- Back wall of a small press-button latch in a drone's tailplane. It keeps the button and its spring in their guide.
- Datum: the axis of the latch stud, x along the chord, z up.
- The 6 mm stud passes through when the tailplane is plugged on.
- The plastic guide in front spans x -10.5 to 15.5 and z -8.5 to 11.4. The spring lies at x 12.1.
- Four M2 countersunk screws come from the far side at x ±7.8, z -6 and 2.6. Their tips reach 2 mm past the plate's near face.
- The stud's nose pushes the button against the plate with about 3 N each time.
- 800 a year. Damp air.

The screws can only be reached from the far side, so this plate has to be the nut. That settles the material: 2 mm of aluminium gives five turns of M2 thread, where plastic of the same thickness would soon strip. The screw tips end flush with its back.

It is a flat piece, cut from sheet, drilled and tapped in a jig, and tumbled to take off the burrs.

The outline, 26 x 18.4 mm with 2 mm corners, covers the lower half of the button and the spring beside it, so neither can fall out. A 7 mm hole lets the stud through with 0.5 mm to spare all round, and the stud never rubs on the threads or the edge. The 3 N push is small; the plate is sized by its threads.

The part in CadQuery (millimetres):

```python
"""Button plate. Shuts button and spring in, and takes the thrust of the stud's nose.

Drawn lying flat on the stud's axis: y here is the brief's z, and z runs through the thickness."""

import cadquery as cq

PLATE_T = 2.0
TAPPED = 2.0
STUD_D = 6
BUTTON_BOX_X = (-10.5, 15.5)
BUTTON_SCREWS = [(x, z) for x in (-7.8, 7.8) for z in (-6, 2.6)]

length = BUTTON_BOX_X[1] - BUTTON_BOX_X[0]
middle = sum(BUTTON_BOX_X) / 2

result = (
    cq.Workplane("XY")
    .center(middle, 0)
    .rect(length, 2 * 9.2)
    .extrude(PLATE_T)
    .edges("|Z")
    .fillet(2)
)

holes = (
    cq.Workplane("XY")
    .circle((STUD_D + 1) / 2)
    .pushPoints(BUTTON_SCREWS)
    .circle(TAPPED / 2)
    .extrude(PLATE_T)
)

result = result.cut(holes)
```
